On a buoy's mast, an instrument post stands out at 490 mm from the mast's axis and needs a strut from below. The mast is a stainless tube of 76.2 mm. The post ends in a flat, level floor of 82.6 mm, with a connector hole that begins at 490.5 mm from the axis and must stay free. A shelf of 65 mm radius rings the mast about 410 mm below that floor, and the mast is free for 180 mm under the shelf. Post and instruments weigh about 8 kg, and a snatch by the crane makes that 200 N. One of the struts also carries a radar reflector along it, 495 mm long and 0.85 kg. Welded joints, salt air, and 12 struts a year.

Strength is no issue: 200 N at this slope puts about 250 N into the strut, and stainless tube of 25.4 x 2 mm and 700 mm length buckles only near 20 kN. The length gives the reflector's two clamps a straight run.

The tube rises at 52°, which brings its foot below the shelf. Its middle line meets the floor at 469 mm from the mast's axis, inside the post's middle, so the slanting end stops about 5 mm short of the connector hole.

Both ends are single saw cuts. The upper is level and lies flat on the floor. The lower is upright and touches the round mast along its middle, with a gap of 2.2 mm at the tube's sides. The weld fills that, so a coped end isn't worth its extra set-up.

The model, in CadQuery:

```python
"""Brace. It is drawn lying along x, measured along its middle line from the mast's axis; on the mast, x rises outward at BRACE_SLOPE."""

import math
import cadquery as cq

MAST_D = 76.2
BRACE_D, BRACE_WALL, BRACE_SLOPE, BRACE_HEAD_R = 25.4, 2, 52, 469
BRACE_FOOT, BRACE_L = (r / math.cos(math.radians(BRACE_SLOPE)) for r in (MAST_D / 2, BRACE_HEAD_R))
end = BRACE_L
cut = BRACE_SLOPE - 90

foot_run = BRACE_D * math.tan(math.radians(BRACE_SLOPE))
end_run = BRACE_D * math.tan(math.radians(cut))

side = (
    cq.Workplane("XZ")
    .polyline([
        (BRACE_FOOT - foot_run, -BRACE_D),
        (end - end_run, -BRACE_D),
        (end + end_run, BRACE_D),
        (BRACE_FOOT + foot_run, BRACE_D),
    ])
    .close()
    .extrude(BRACE_D, both=True)
)

result = (
    cq.Workplane("YZ")
    .circle(BRACE_D / 2)
    .circle(BRACE_D / 2 - BRACE_WALL)
    .extrude(end + BRACE_D)
    .intersect(side)
)
```
